- Crosspiece of a lifter's guiding handle; it carries the hand valve that grips and releases the load.
- Spans two parallel rails, each 50 mm high, whose inner faces are 284 mm apart. Both ends are welded.
- At mid-span and mid-height a steel bush passes through from back to front. It is 24.8 mm in diameter and 20.5 mm long under its flange, which is welded to the bar's back face. The valve's nut must squeeze the bush, not the bar.
- A small bracket, 24 mm wide, is welded under the middle.
- An operator may lean on it with 400 N.
- 300 a year; painted, for workshop use.

The bush settles the depth. A 20 mm deep bar leaves 0.5 mm of the bush standing proud, so tightening the valve's nut can't crush a hollow section. That lets me use tube: S235, 20 × 50 mm with a 2.5 mm wall, as high as the rails so that its ends weld over their full height.

It is sawn square to 284 mm, and a 25 mm hole is drilled through both tall walls. The hole leaves 12.5 mm above and below, and it sits at mid-height, where bending stress is lowest. Leaning on the middle gives at most 400 × 284 / 4 = 28 N m, or about 9 MPa beside the hole. Mild steel is plenty.

CAD program (CadQuery, mm):

```python
"""Valve bar."""

import cadquery as cq

RAIL_X = 152
RAIL_W = 20
RAIL_H = 50
RAIL_WALL, RAIL_R = 2.5, 4
VALVE_BAR_L = 2 * RAIL_X - RAIL_W
VALVE_BUSH_HOLE = 25


def rounded_bar(length, w, h, r):
    return cq.Workplane("XY").box(length, w, h).edges("|X").fillet(r)


bar = rounded_bar(VALVE_BAR_L, RAIL_W, RAIL_H, RAIL_R).cut(
    rounded_bar(VALVE_BAR_L, RAIL_W - 2 * RAIL_WALL, RAIL_H - 2 * RAIL_WALL, RAIL_R - RAIL_WALL)
)
bush_hole = cq.Workplane("XZ").circle(VALVE_BUSH_HOLE / 2).extrude(RAIL_W / 2, both=True)

result = bar.cut(bush_hole)
```
